The water tank of a window cleaning robot is an open ABS box that needs a permanent top. The same part holds the tank in the robot and forms its filler. Datum: the middle of the tank's rim, z = 0; mm.

- Tank: 48.5 x 55.5 outside, corners R5, walls 1.8.
- Two chassis posts for 2.9 screws end at z = 0, at (28.75, -21.25) and (-11.75, 32.25).
- Filler at (-4.75, 13.75): it passes a 19.6 hole in the robot's deck and ends level with a recess there, at z = 5.3. A silicone plug, 16.5 thick with a bead below, closes it and should catch under this part.
- A foam ring, 19 inside, seals between this part and the deck's underside at z = 3.1, squeezed to 1.3.
- Air must get in as water leaves; an 8 mm water-repellent patch is available for that.
- No leaks when the robot hangs on a window.

The joint with the tank must stay tight for good, so the lid is ABS like the tank and is welded on. A tongue 1.2 mm wide and 1.5 mm deep drops just inside the tank's wall. It places the lid for welding. Plate and rim meet flat, so the weld is made with solvent; ultrasonic welding would first need a ridge about 0.4 mm high under the plate, all round over the middle of the rim.

The plate is 1.8 mm thick, as the foam ring asks: 3.1 less 1.3. Two rounded lugs run out from it over the chassis posts, with 3.2 mm holes. The lid thus carries the tank, and the thin box below needs no screw holes.

The filler neck is 19 mm outside, which leaves 0.3 mm all round in the deck and fits the foam ring. It rises to z = 5.3. Its bore of 16 mm squeezes the plug by half a millimetre and has a bevelled mouth to start it. The bore runs straight through the plate, so the plug's bead snaps out under the lid's lower face.

A vent hole of 1.5 mm sits away from neck and lugs, with flat plate round it for the patch. Everything draws up or down, so the mould needs no slide.

CAD program (build123d, mm):

```python
"""Tank lid, drawn in its place in the robot: the middle of the tank's rim is at (-92.25, -75.75, 45.2)."""

import math
from build123d import *

DRAFT = 0.6
BIG, SMALL = 2.9, 2.2  # thread-forming screws
CLEAR = {BIG: 3.2, SMALL: 2.5}
DECK_Z = 52
FILL = (-97, -62)
PLUG_SUNK = 1.5
TANK, TANK_TOP, TANK_WALL, NECK_D, NECK_BORE = (-116.5, -68, -103.5, -48), 47, 1.8, 19, 16
TANK_SCREWS, TANK_VENT = [(-63.5, -97), (-104, -43.5)], (-78, -90)


def oblong(x0, x1, y0, y1, r=0.0):
    with BuildSketch() as s:
        with Locations(((x0 + x1) / 2, (y0 + y1) / 2)):
            RectangleRounded(abs(x1 - x0), abs(y1 - y0), r) if r else Rectangle(abs(x1 - x0), abs(y1 - y0))
    return s.sketch


def discs(d, places=((0, 0),)):
    with BuildSketch() as s:
        with Locations(*places):
            Circle(d / 2)
    return s.sketch


def slots(length, width, places=((0, 0),), turn=0):
    with BuildSketch() as s:
        with Locations(*places):
            SlotOverall(length, width, rotation=turn)
    return s.sketch


def outline(points, r=0.0):
    turning = sum(a[0] * b[1] - b[0] * a[1] for a, b in zip(points, [*points[1:], points[0]]))
    with BuildSketch() as s:
        Polygon(*(points if turning > 0 else points[::-1]), align=None)
        if r:
            fillet(s.vertices(), r)
    return s.sketch


def prisms(sketch, z0, z1, lean=DRAFT):
    """The sketch's faces, drawn from z0 up or down to z1; they narrow on the way by the draft."""
    way = Vector(0, 0, abs(z1 - z0))
    faces = [f if f.normal_at().Z > 0 else -f for f in sketch.faces()]
    solids = [Solid.extrude_taper(f, way, lean) if lean else Solid.extrude(f, way) for f in faces]
    return [Pos(0, 0, z0) * (s if z1 > z0 else s.mirror(Plane.XY)) for s in solids]


def rise(sketch, z0, z1, lean=DRAFT, on=Plane.XY):
    """A drafted extrusion, added to the piece in hand."""
    add([on * s for s in prisms(sketch, z0, z1, lean)])


def sink(sketch, z0, z1, lean=DRAFT, on=Plane.XY, r=0.0):
    """A drafted pocket or hole whose mouth is at z0; r rounds its floor into its walls."""
    add([on * (s.fillet(r, level(s.edges(), z1)) if r else s) for s in prisms(sketch, z0, z1, lean)], mode=Mode.SUBTRACT)


def level(edges, z):
    return edges.filter_by_position(Axis.Z, z - 0.01, z + 0.01)


def lathe(points, places=((0, 0),), mode=Mode.ADD):
    """A profile of (radius, z), revolved about upright axes."""
    solid = Solid.revolve(Plane.XZ * outline(points).face(), 360, Axis.Z)
    add([Pos(*p) * solid for p in places], mode=mode)


LID_Z = TANK_TOP - TANK_WALL


def seat(place, d, mouth, floor, lean=0.0):
    """A bore with a lead-in, for a bush, a pin or a plug."""
    way, taper = math.copysign(0.3, floor - mouth), (abs(floor - mouth) - 0.3) * math.tan(math.radians(lean))
    lathe([(0, mouth), (d / 2 + 0.3, mouth), (d / 2, mouth + way), (d / 2 - taper, floor), (0, floor)], [place], Mode.SUBTRACT)


def tank_outline(inset=0.0):
    x0, x1, y0, y1 = TANK
    return oblong(x0 + inset, x1 - inset, y0 + inset, y1 - inset, 5 - inset)


lugs = [slots(14, 7.4, [(TANK_SCREWS[0][0] - 3.3, TANK_SCREWS[0][1])]), slots(14, 7.4, [(TANK_SCREWS[1][0], TANK_SCREWS[1][1] - 3.3)], 90)]
with BuildPart() as lid:
    rise(tank_outline() + lugs, LID_Z, TANK_TOP, 0)
    rise(tank_outline(TANK_WALL + 0.1) - tank_outline(TANK_WALL + 1.3), LID_Z, LID_Z - 1.5, 0)  # the tongue of the weld
    rise(discs(NECK_D, [FILL]), TANK_TOP, DECK_Z - PLUG_SUNK)
    seat(FILL, NECK_BORE, DECK_Z - PLUG_SUNK, LID_Z, DRAFT)
    sink(discs(CLEAR[BIG], TANK_SCREWS) + discs(1.5, [TANK_VENT]), TANK_TOP, LID_Z, 0)

result = lid.part
```
